The base carries a palletizing arm and its turning axis. Origin: on the floor plate, at that axis; y forward, z up; mm.
- Floor plate: M20 threads at (±265, ±185) and (±185, ±265); 12 mm pins, 20 proud, at (±286, 0).
- Reducer: output face Ø400 at z 130; twelve M16 on 356, at 30, 50, 70 and 90° from x and again every 120°, reach 33 below it; one 10 mm pin on that circle, at 240°. Grease above must not leak down; spent grease is let out at the side, behind an M20 screw.
- Cable pipe: Ø120, z 100 to 130, central. The harness reaches it from a 322 × 184 panel at y −470, centre z 96, ten M6. Grommets lead cables and air hose through the wall between: holes Ø68 at x 13, z 60 and Ø16 at x 75, z 80.
- Swinging stop: Ø35 pin at (0, −436), face z 199. Two crush stops, M10, at (±100, −381, 219), turned 22°, press with up to 215 kN.
- Lifting gear: M16 at (±90, 302, 120 ±20) and (±200, −374 ±40, 120). A crane takes four M20 eye bolts at (±252, ±252).
- Earth lead: M5 in the connector box, at (−80, −294, 135). Mastering gauge: 6 mm pin at (291, 0, 175).
- Tilting moment: 22 kN m in work, 52 in a crash.
- 1,500 a year.

Heavy blows, a grease-tight floor and a hollow inside point to one ductile iron casting, sand-cast round two cores: the room under the reducer, open below, and the connector box, open to the rear.

The reducer stands on a shelf 30 mm thick. Its M16 holes are deeper than that, so a boss under each keeps them blind, with almost 8 mm below the drill's point. The round wall is about 25 mm thick. Even 52 kN m bends it to only some 10 MPa, so casting and stiffness set it, not strength.

The stop lugs stand on the box's sides, which are about 55 mm solid, and the side lifting faces use the same metal. The foot is 610 mm square and 32 thick, which leaves room outside the wall for the M20 screws and for four M20 eye-bolt threads. On raw cast iron the eye bolts' collars, 40 mm across, would bear unevenly, and a slanting sling could bend the shank. So each thread starts in a pad Ø50, cast to z 39 and milled to z 35, where the cutter passes 3 mm above the foot's rough top.

Cast faces that mate carry stock and are milled. A drain groove at the front lets out what runs down the pipe.

CAD program (FreeCAD, mm):

```python
"""Base."""

import math
import FreeCAD as App
import Part
from FreeCAD import Vector

WAYS = {"+X": (1, 0, 0), "-X": (-1, 0, 0), "+Y": (0, 1, 0), "-Y": (0, -1, 0), "+Z": (0, 0, 1), "-Z": (0, 0, -1)}
PITCH = {3: 0.5, 4: 0.7, 5: 0.8, 6: 1, 8: 1.25, 10: 1.5, 12: 1.75, 16: 2, 20: 2.5}  # ISO 261 coarse
STOCK = 4  # on cast faces that are machined
DRAFT = 1.5
REAM_STOCK, REAM_SHORT = 0.25, 0.5  # on the diameter; a reamer stops so far before the drill's cone
LEAD_IN = 1  # chamfer at the mouth of a seat


def polar(radius, degrees):
    return radius * math.cos(math.radians(degrees)), radius * math.sin(math.radians(degrees))


def pos(x=0, y=0, z=0):
    return App.Placement(Vector(x, y, z), App.Rotation())


def turn(degrees):
    return App.Placement(Vector(), App.Rotation(Vector(0, 0, 1), degrees))


def facing(way, x=0, y=0, z=0):
    """A place whose z axis points that way."""
    x_dir = Vector(0, 1, 0) if "X" in way else Vector(1, 0, 0)
    z_dir = Vector(*WAYS[way])
    return App.Placement(Vector(x, y, z), App.Rotation(x_dir, z_dir.cross(x_dir), z_dir, "ZXY"))


def lift(place, height):
    return place * pos(0, 0, height)


def grid(place, xs, ys):
    return [place * pos(x, y) for x in xs for y in ys]


def both(size):
    return -size, size


TABLE_Z = 245  # the turret's underside
A1_OUT, A1_REAR, A1_CARRIER, A1_PCD = 115, -12, 400, 356
A1_SPREAD = (-30, -10, 10, 30)  # the carrier's screws lie in three clusters between the cranks
A1_FACE = TABLE_Z - A1_OUT
A1_SCREWS = [pos(*polar(A1_PCD / 2, middle + off), A1_FACE) for middle in (60, 180, 300) for off in A1_SPREAD]
PIN_FIT = 0.02
SLEEVE_LENGTH = 48
SLEEVE_FLOOR = 4
BUFFER_THICK = 4
BUFFER_REACH = SLEEVE_LENGTH + BUFFER_THICK
PAWL_SEAT = pos(0, -436, 199)
PAWL_THICK = 40
PAWL_HALF = 20
PAWL_SWING = 22
PAWL_LEVER = 88
PAWL_PIN = (35, 80)
STOP_PIN_FIT = 0.06
PIN_PROUD = PAWL_THICK + 0.5
PAWL_BUFFERS = [
    PAWL_SEAT * turn(-side * PAWL_SWING) * facing(way, side * (PAWL_HALF + BUFFER_REACH), PAWL_LEVER, PAWL_THICK / 2)
    for way, side in zip(("+X", "-X"), both(1))
]


def pawl_lug(side, behind):
    """The place so far behind the face of a lug on the base."""
    return PAWL_SEAT * turn(-side * PAWL_SWING) * pos(side * (PAWL_HALF + BUFFER_REACH + behind), PAWL_LEVER)


BASE_SIZE, BASE_FOOT, BASE_TOP = 610, 32, 198
SHELF_Z, SHELF_TOP = 100, 142
SHELF_BOSS = [(0, 20), (24, 20), (20, 52, 6), (0, 52)]  # keeps the hole of each A1 carrier screw blind
A1_OUTLET, A1_SUMP = facing("+X", 291, 0, 114), pos(71, 0, A1_FACE)  # spent grease leaves from under the reducer
OUTLET_SEAL = 1.5
BASE_WALL = [(0, -STOCK), (298, -STOCK), (290, BASE_TOP, 5), (270, BASE_TOP, 5), (267, SHELF_TOP, 8), (194, SHELF_TOP), (192, 134), (0, 134)]
BASE_ROOM = [(0, -44), (271, -44), (272, -STOCK), (268, 116, 10), (232, 116, 10), (215, SHELF_Z, 20), (55, SHELF_Z, 6), (52, 170), (0, 170)]
BOX_HALF, BOX_REAR, BOX_FRONT, BOX_TOP, BOX_FLOOR, BOX_SILL = 165, -470, -296, 190, 12, 22
BOX_ROOM = [(-145, -530, 12), (145, -530, 12), (145, -400, 60), (112, BOX_FRONT, 12), (-112, BOX_FRONT, 12), (-145, -400, 60)]
BOX_CEILING, BOX_SIDE, BOX_MIDDLE = 166, 200, -374
GROMMETS = {"Trunk grommet": (facing("-Y", 13, BOX_FRONT, 60), 68), "Hose grommet": (facing("-Y", 75, BOX_FRONT, 80), 16)}  # place and hole
BASE_FRONT = 302
BASE_BOLTS = grid(pos(0, 0, 30), both(265), both(185)) + grid(pos(0, 0, 30), both(185), both(265))
BASE_DOWELS = [facing("-Z", x) for x in both(286)]
SLING_SEATS = grid(pos(0, 0, BASE_FOOT + 3), both(252), both(252))  # milled pads for the eye bolts' collars, proud of the foot's raw top
PIPE_D = 120
POCKET_AT = (468, 331, 120)
BEAM_THICK = 25
BEAM_HEIGHT = 80
BEAM_SEAT = facing("+Y", 0, BASE_FRONT, POCKET_AT[2])
STUB_SEATS = [facing(way, x, BOX_MIDDLE, POCKET_AT[2]) for way, x in zip(("-X", "+X"), both(BOX_SIDE))]
PANEL_SEAT = facing("-Y", 0, BOX_REAR, 96)
PANEL_THICK = 5
PANEL_GAP = 1.6
PANEL_FACE = lift(PANEL_SEAT, -PANEL_GAP)
PANEL_BOLTS = grid(PANEL_FACE, both(152), (-76, 0, 76)) + grid(PANEL_FACE, both(51), both(83))
BASE_EARTH = facing("-Y", -80, BOX_FRONT + 2, 135)


def outline(corners):
    """A wire through corners (u, v) or (u, v, radius of the corner)."""
    points = [Vector(corner[0], corner[1], 0) for corner in corners]
    ends, arcs = [], []
    for k, corner in enumerate(corners):
        here = points[k]
        if len(corner) < 3:
            ends.append((here, here))
            arcs.append(None)
            continue
        back = (points[k - 1] - here).normalize()
        on = (points[(k + 1) % len(points)] - here).normalize()
        half = back.getAngle(on) / 2
        reach = corner[2] / math.tan(half)
        start, end = here + back * reach, here + on * reach
        middle = here + (back + on).normalize() * (corner[2] / math.sin(half) - corner[2])
        ends.append((start, end))
        arcs.append(Part.Arc(start, middle, end).toShape())
    edges = []
    for k in range(len(ends)):
        edges.append(Part.LineSegment(ends[k - 1][1], ends[k][0]).toShape())
        if arcs[k]:
            edges.append(arcs[k])
    return Part.Wire(edges)


def placed(shape, place):
    return shape.transformed(place.toMatrix())


def round_body(profile, place=pos()):
    """A profile (radius, z) revolved about the z axis of a place."""
    face = placed(Part.Face(outline(profile)), facing("-Y"))
    return placed(face.revolve(Vector(0, 0, 0), Vector(0, 0, 1), 360), place)


def rectangle(width, height, radius, x=0, y=0):
    return [(x + u * width / 2, y + v * height / 2, radius) for u, v in ((-1, -1), (1, -1), (1, 1), (-1, 1))]


def drafted(width, depth, radius, place, height, draft=DRAFT):
    """A block that rises from a place, with draft."""
    inset = height * math.tan(math.radians(draft))
    bottom = outline(rectangle(width, depth, radius))
    top = outline(rectangle(width - 2 * inset, depth - 2 * inset, radius - inset))
    top.translate(Vector(0, 0, height))
    return placed(Part.makeLoft([bottom, top], True, True), place)


def pad(length, width, height, radius=16):
    """The room over a milled face."""
    return Part.Face(outline(rectangle(length, width, radius))).extrude(Vector(0, 0, height))


def faced(d, height):
    """The room over a round face."""
    return Part.makeCylinder(d / 2, height)


def drill(d, depth):
    return Part.makeCylinder(d / 2, depth, Vector(0, 0, -depth))


def blind_drill(d, depth):
    """The drill leaves its point in the metal."""
    r = d / 2
    return round_body([(0, 0), (0, -depth - 0.6 * r), (r, -depth), (r, 0)])


def seat(d, depth):
    r = d / 2
    return round_body([(0, 0), (0, -depth), (r, -depth), (r, -LEAD_IN), (r + LEAD_IN, 0)])


def tap(size, depth):
    r = size / 2
    core, drilled = r - PITCH[size] / 2, depth + 2 * PITCH[size]
    return round_body([(0, 0), (0, -drilled - 0.6 * core), (core, -drilled), (core, -depth), (r, -depth), (r, 0)])


def thread(size, length, grip):
    """The thread for a screw of that length, which begins at the depth of the grip."""
    return tap(size, math.ceil(length - grip + 1.5 * PITCH[size]))


def ream(d, depth):
    r = d / 2
    core = (round(d) - REAM_STOCK) / 2
    return round_body([(0, 0), (0, -depth - REAM_SHORT - 0.6 * core), (core, -depth - REAM_SHORT), (core, -depth), (r, -depth), (r, 0)])


def base_casting():
    foot = drafted(BASE_SIZE, BASE_SIZE, 70, pos(0, 0, -STOCK), BASE_FOOT + STOCK)
    blocks = [
        drafted(2 * BOX_HALF, 280, 6, pos(0, BOX_REAR + 136, -STOCK), BOX_TOP + STOCK, 1.1),
        drafted(2 * BOX_SIDE + 14, 166, 14, pos(0, BOX_MIDDLE, -STOCK), BOX_TOP + STOCK, 1.1),
        drafted(236, 80, 8, pos(0, BASE_FRONT - 32, -STOCK), 172),
    ]
    base = foot
    for block in blocks:
        base = base.fuse(block)
    base = base.removeSplitter().cut(Part.makeCylinder(280, 220, Vector(0, 0, -10)))
    bodies = [round_body(BASE_WALL), round_body([(0, -12), (33, -12), (32, STOCK), (0, STOCK)], PAWL_SEAT)]
    bodies += [round_body([(0, -12), (26, -12), (25, STOCK), (0, STOCK)], place) for place in SLING_SEATS]
    for side in both(1):
        bodies.append(drafted(84, 80, 8, lift(pawl_lug(side, 37), -12), PAWL_THICK + 12))
        bodies.append(drafted(98, 94, 15, lift(pawl_lug(side, 37), -10), 8, 45))
    for body in bodies:
        base = base.fuse(body)
    return base.removeSplitter()


def base_cores():
    """The room under the shelf is open below, and the connector box to the rear."""
    room = round_body(BASE_ROOM)
    room = room.cut([round_body(SHELF_BOSS, place * facing("-Z")) for place in A1_SCREWS])
    room = room.cut(placed(drill(36, 100), A1_OUTLET))

    box = Part.Face(outline(BOX_ROOM)).extrude(Vector(0, 0, BOX_CEILING - BOX_FLOOR))
    box.translate(Vector(0, 0, BOX_FLOOR))
    box = box.makeFillet(10, [e for e in box.Edges if e.BoundBox.ZLength < 1])
    sill = Part.Face(outline(rectangle(200, 2 * BOX_SILL, 4, BOX_REAR - 78))).extrude(Vector(0, 0, 2 * BOX_HALF))
    box = box.cut(placed(sill, facing("+X", -BOX_HALF)))
    box = box.cut(round_body([(0, -50), (28, -50, 6), (34, -20), (0, -20)], PAWL_SEAT))
    return [room, box]


# each tool with its places
BASE_CUTS = [
    (pad(630, 800, STOCK), [facing("-Z", 0, -85)]),  # underside
    (pad(30, 80, 8, 7), [pos(0, BASE_SIZE / 2 - 17)]),  # what comes down the pipe runs out here
    (faced(72, STOCK), [PAWL_SEAT]),  # stop pin face
    (seat(PAWL_PIN[0] - STOP_PIN_FIT, PAWL_PIN[1] - PIN_PROUD), [PAWL_SEAT]),  # stop pin seat
    (pad(34, 130, PAWL_THICK + 6), [lift(pawl_lug(side, -17), -1) for side in both(1)]),  # lug faces
    (seat(A1_CARRIER, SHELF_TOP - A1_FACE), [pos(0, 0, SHELF_TOP)]),  # A1 carrier seat
    (seat(PIPE_D, 31), [pos(0, 0, A1_FACE)]),  # pipe seat
    (faced(36, 3), BASE_BOLTS),  # bolt spot faces
    (pad(356, 200, 8), [PANEL_FACE]),  # panel face
    (pad(190, BEAM_HEIGHT + 20, 8), STUB_SEATS),  # fork stub faces
    (faced(25, 5), [BASE_EARTH]),  # earth seat
    (pad(260, BEAM_HEIGHT + 50, 9), [BEAM_SEAT]),  # fork beam face
    (drill(22, 31), BASE_BOLTS),  # holes for M20
    (thread(16, 160, A1_OUT - A1_REAR), A1_SCREWS),
    (thread(6, 16, PANEL_THICK + PANEL_GAP), PANEL_BOLTS),
    (thread(16, 45, BEAM_THICK), grid(BEAM_SEAT, both(90), both(20))),
    (thread(16, 45, BEAM_THICK), [place * pos(x) for place in STUB_SEATS for x in both(40)]),
    (thread(10, 20, SLEEVE_FLOOR), PAWL_BUFFERS),
    *[(drill(hole, 44), [place]) for place, hole in GROMMETS.values()],  # grommet holes
    (faced(36, 5), [A1_OUTLET]),  # grease outlet seat
    (blind_drill(17.5, A1_OUTLET.Base.x - A1_SUMP.Base.x + 1), [A1_OUTLET]),  # grease way
    (drill(8, 14), [A1_SUMP]),  # grease sump
    (thread(20, 30, OUTLET_SEAL), [A1_OUTLET]),
    (faced(60, STOCK + 2), SLING_SEATS),  # eye bolt faces
    (tap(20, BASE_FOOT + 8), SLING_SEATS),  # the robot is lifted by crane, on four slings
    (ream(12 + PIN_FIT, 21), BASE_DOWELS),
    (ream(10 - PIN_FIT, 15), [pos(*polar(A1_PCD / 2, -120), A1_FACE)]),  # dowel of the A1 reducer
    (ream(6, 8), [facing("+X", 292, 0, 175)]),  # mastering seat
    (thread(5, 8, 1), [BASE_EARTH]),
]

base = base_casting()
for core in base_cores():
    base = base.cut(core)
for tool, places in BASE_CUTS:
    base = base.cut([placed(tool, place) for place in places])

result = base.removeSplitter()
Part.show(result)
```
